Sixty of these a year, two in each subsea gripper. The pin passes the pull of a drive plate to a jaw. Its datum is the middle of the plate's ear, which is 21.6 mm wide and bored 11.00 mm.

On each side a bronze bearing, also bored 11.00 mm, covers the pin from about 11 to 22 mm out. The bearings turn on it through 42°, and the jaw loads them about 15 mm from the middle. Two flat cheeks stand outside everything, 45 mm apart. At worst the jaw pulls with 21.7 kN, shared by the two bearings. Silt and sea water get in, and grease is renewed now and then. The pin must go in by hand on the bench.

Bending at the edge of the ear decides the strength. Half the load acts 4.7 mm outside the bore's chamfer: 10,850 N × 4.7 mm = 51 N m, or about 395 MPa in an 11 mm pin. Martensitic stainless, EN 1.4418, bought tempered to 700 MPa, carries that.

The pin is turned oversize and ground to two diameters. The middle 21.6 mm measure 10.99 mm, a greased push fit in the ear, so movement takes place in the bearings. The ends measure 10.96 mm and run with 0.04 mm of play.

No clips or grooves are needed. At 44.5 mm long, the pin has 0.5 mm between the cheeks and cannot leave. Both ends are chamfered 0.5 mm to enter the bores by hand.

The part in CadQuery (millimetres):

```python
"""Actuation pin."""

import cadquery as cq

EDGE = 0.5
RUN = 0.04  # play of pins in their bores
PLATE_W = 21.6
DRIVE_PIN_D, DRIVE_PIN_L, DRIVE_PIN_SNUG = 11, 44.5, 0.01  # its middle is a greased push fit in the ear, its ends run; the body's cheeks keep it in

pin = (
    cq.Workplane("XY")
    .circle((DRIVE_PIN_D - RUN) / 2)
    .extrude(DRIVE_PIN_L / 2, both=True)
    .faces("<Z or >Z")
    .edges()
    .chamfer(EDGE)
)
middle = (
    cq.Workplane("XY")
    .circle((DRIVE_PIN_D - DRIVE_PIN_SNUG) / 2)
    .extrude(PLATE_W / 2, both=True)
)

result = pin.union(middle)
```
